Close the far end of a latex tube that swells with air and bends a finger, and fasten that end to its cloth anchor.

Datum: the tube's end face. The tube is 7.2 mm outside, 6 mm inside. Under pressure it swells until it fills its cloth pocket, which is 18 mm wide inside. A thin aluminium ferrule, bore 7.8 mm, slides over it from 8 mm behind the end to 1.5 mm beyond. It is then crimped to 6.85 mm inside between 0.7 and 3.3 mm behind the end. Beyond the ferrule comes the anchor, 0.5 mm sailcloth with a 4 mm eye, held by an E-clip DIN 6799 size 3.2, 0.6 mm thick.

Pressure cycles between 0 and 200 kPa, 220 kPa at most. The rubber must not be cut. The part sits above the fingertip, so keep it light. There are five in each glove, which makes 2,000 a year.

Air at 220 kPa pushes the end of the swollen tube, 18 mm wide, toward the anchor with 0.22 x 254 = 56 N. Flange and ferrule press on the cloth together. Even if the flange took it all, on the 33 mm² round the eye, that would be 1.7 N/mm². Acetal carries that easily, is light, and turns to a smooth surface that does not cut latex. The plug is solid and comes from bar in one piece.

The tail in the tube is 8 mm long. Its neck has the tube's own 6 mm. The ferrule's waist closes there and squeezes the 0.6 mm wall to 0.425 mm, or by 29%. Behind the waist a bead of 6.5 mm stops the rubber from drawing out. The end is reduced to 5.7 mm for entry.

A flange, 7.65 mm wide and 1.5 mm thick, stops the tube and fills the ferrule's end with 0.15 mm play, so the ferrule can still slide over it. Beyond it a 4 mm stud passes through the anchor's eye. The groove is 3.2 mm in diameter and 0.7 mm wide, and a 1.2 mm head keeps the clip on.

The part in CadQuery (millimetres):

```python
"""Tip plug."""

import cadquery as cq

CLOTH_T = 0.5
TUBE_BORE = 6
EYE_D = 4
BARB_D = 6.5
BARB_L = 8
FLANGE_L = 1.5
CLIP_GROOVE = 3.2
CLIP_T = 0.6
CLIP_PLAY = 0.1
STUD_HEAD_L = 1.2
FERRULE_D, FERRULE_WALL = 8.5, 0.35  # its bore of 7.8 slips over the rubber, which the bead swells to 7.6
FLANGE_D = FERRULE_D - 2 * FERRULE_WALL - 0.15
LEAD_IN = 0.15


def barb(d, over, length):
    """(radius, distance from the shoulder) along a tail for a bore d: a neck, a bead of diameter over, and a lead-in."""
    return [(d / 2, 0), (d / 2, 0.4 * length), (over / 2, 0.55 * length), (over / 2, 0.65 * length), (d / 2 - LEAD_IN, length)]


CLIP_Z = FLANGE_L + CLOTH_T + CLIP_PLAY
STUD_END = CLIP_Z + CLIP_T + STUD_HEAD_L
STUD = [(FLANGE_D / 2, 0), (FLANGE_D / 2, FLANGE_L), (EYE_D / 2, FLANGE_L), (EYE_D / 2, CLIP_Z - CLIP_PLAY), (CLIP_GROOVE / 2, CLIP_Z - CLIP_PLAY), (CLIP_GROOVE / 2, CLIP_Z + CLIP_T),
        (EYE_D / 2, CLIP_Z + CLIP_T), (EYE_D / 2, STUD_END - 2 * LEAD_IN), (EYE_D / 2 - 2 * LEAD_IN, STUD_END)]


def downward(profile):
    return [(r, -z) for r, z in reversed(profile)]


TUBE_BARB = downward(barb(TUBE_BORE, BARB_D, BARB_L))
PLUG_PROFILE = [*TUBE_BARB, *STUD]

result = (
    cq.Workplane("XZ")
    .polyline([(0, -BARB_L), *PLUG_PROFILE, (0, STUD_END)])
    .close()
    .revolve(360, (0, 0, 0), (0, 1, 0))
)
```
